One sheet of the stator stack of a 150 W brushless motor; the stack is 25 mm long. Dimensions are from the shaft axis, and one tooth lies at 0°.

- Rotor: eight poles, 39 mm across, 3,000 rpm, so the field alternates at 200 Hz.
- Winding: twelve coils, one to a tooth, each ten turns of 1.1 mm wire in two layers. A needle 2 mm wide lays them from the bore. Slot insulation takes 0.3 mm a side.
- Barrel: aluminium, bore 64 K7 before anodising, which closes it a little; shrunk on; it must still grip at 100 °C.
- A 3 mm key at 120°, its inner face 31.2 mm from the axis.
- Three 1.5 mm studs of the end insulators, 29.7 mm out at 60°, 180° and 300°.
- 300,000 a year.

The field reverses at 200 Hz, so the stack is built of thin sheet: 0.5 mm M400-50A, stamped, as 300,000 a year justify a die.

The 40 mm bore leaves a 0.5 mm air gap. Slot mouths of 2.6 mm pass the 2 mm needle with 0.3 mm on each side. The teeth are 5.2 mm wide. With twelve teeth and eight poles the yoke carries a little under 0.6 of a tooth's flux, so 3.1 mm behind the slots is enough.

The rim is 64.10 mm for the shrink fit. The key notch and the three 1.6 mm stud holes all lie behind teeth, where the steel is deepest. The notch is 3.04 mm wide, and its floor is 0.1 mm below the key, so the key locates by its sides. Slot corners are rounded to 0.3 mm.

CAD program (build123d, mm):

```python
"""Lamination."""

import math
from build123d import *

STATOR_BORE = 64
STATOR_GRIP = 0.1  # shrunk on at 170 C; the loosest pair still grips when the shell runs at 100 C
KEY_W = 3
KEY_TOP = 34.2
KEY_ANGLE = 120
SLOTS = 12
SHEET = 0.5
STATOR_OD, STATOR_ID = STATOR_BORE + STATOR_GRIP, 40
TOOTH_W, TOOTH_TIP, TOOTH_ROOT, SLOT_BACK, SLOT_MOUTH = 5.2, 20.9, 28.4, 28.9, 2.6
SLOT_R = 0.3
STUD_D = 1.5
STUD_R = 29.7
STUD_ANGLES = (60, 180, 300)
STUD_PLAY = 0.1


def polar(r, angle):
    return r * math.cos(math.radians(angle)), r * math.sin(math.radians(angle))


def around(r, angles, z=0):
    return [Location((*polar(r, a), z), (0, 0, a)) for a in angles]


def outline(corners, plane=Plane.XY):
    """A sketch through corners (x, y); a third number rounds that corner."""
    with BuildSketch(plane) as flat:
        Polygon(*[c[:2] for c in corners], align=None)
        for c in corners:
            if len(c) > 2:
                fillet(flat.vertices().sort_by_distance(c[:2])[0], c[2])
    return flat.sketch


def slot_side(inset):
    """Corners of half a slot, on the +y side of the tooth on +x, from the mouth to the back."""
    half = math.radians(180 / SLOTS)
    tip, root, flank = TOOTH_TIP + inset, TOOTH_ROOT - inset, TOOTH_W / 2 + inset
    return [(tip, tip * math.tan(half) - SLOT_MOUTH / 2 / math.cos(half)), (tip, flank), (root, flank), (root, (SLOT_BACK - inset - root * math.cos(half)) / math.sin(half))]


def slot_corners(inset):
    """Both sides of a slot that lies on +x."""
    side = [tuple(Vector(p).rotate(Axis.Z, -180 / SLOTS))[:2] for p in slot_side(inset)]
    return side + [(x, -y) for x, y in reversed(side)]


def slot_punch():
    """A slot with its mouth, which runs into the bore."""
    mouth = STATOR_ID / 2 - 1
    return [(mouth, -SLOT_MOUTH / 2), *[(x, y, SLOT_R) for x, y in slot_corners(0)], (mouth, SLOT_MOUTH / 2)]


def key_notch():
    floor, half, rim = KEY_TOP - KEY_W - 0.1, KEY_W / 2 + 0.02, STATOR_OD / 2 + 0.4
    return [(floor, -half, SLOT_R), (rim, -half), (rim, half), (floor, half, SLOT_R)]


TOOTH_ANGLES = [k * 360 / SLOTS for k in range(SLOTS)]
SLOT_ANGLES = [a + 180 / SLOTS for a in TOOTH_ANGLES]

with BuildPart() as lamination:
    with BuildSketch():
        Circle(STATOR_OD / 2)
        Circle(STATOR_ID / 2, mode=Mode.SUBTRACT)
        with Locations(*around(0, SLOT_ANGLES)):
            add(outline(slot_punch()), mode=Mode.SUBTRACT)
        with Locations(Rot(0, 0, KEY_ANGLE)):
            add(outline(key_notch()), mode=Mode.SUBTRACT)
        with Locations(*around(STUD_R, STUD_ANGLES)):
            Circle((STUD_D + STUD_PLAY) / 2, mode=Mode.SUBTRACT)
    extrude(amount=SHEET)

result = lamination.part
```
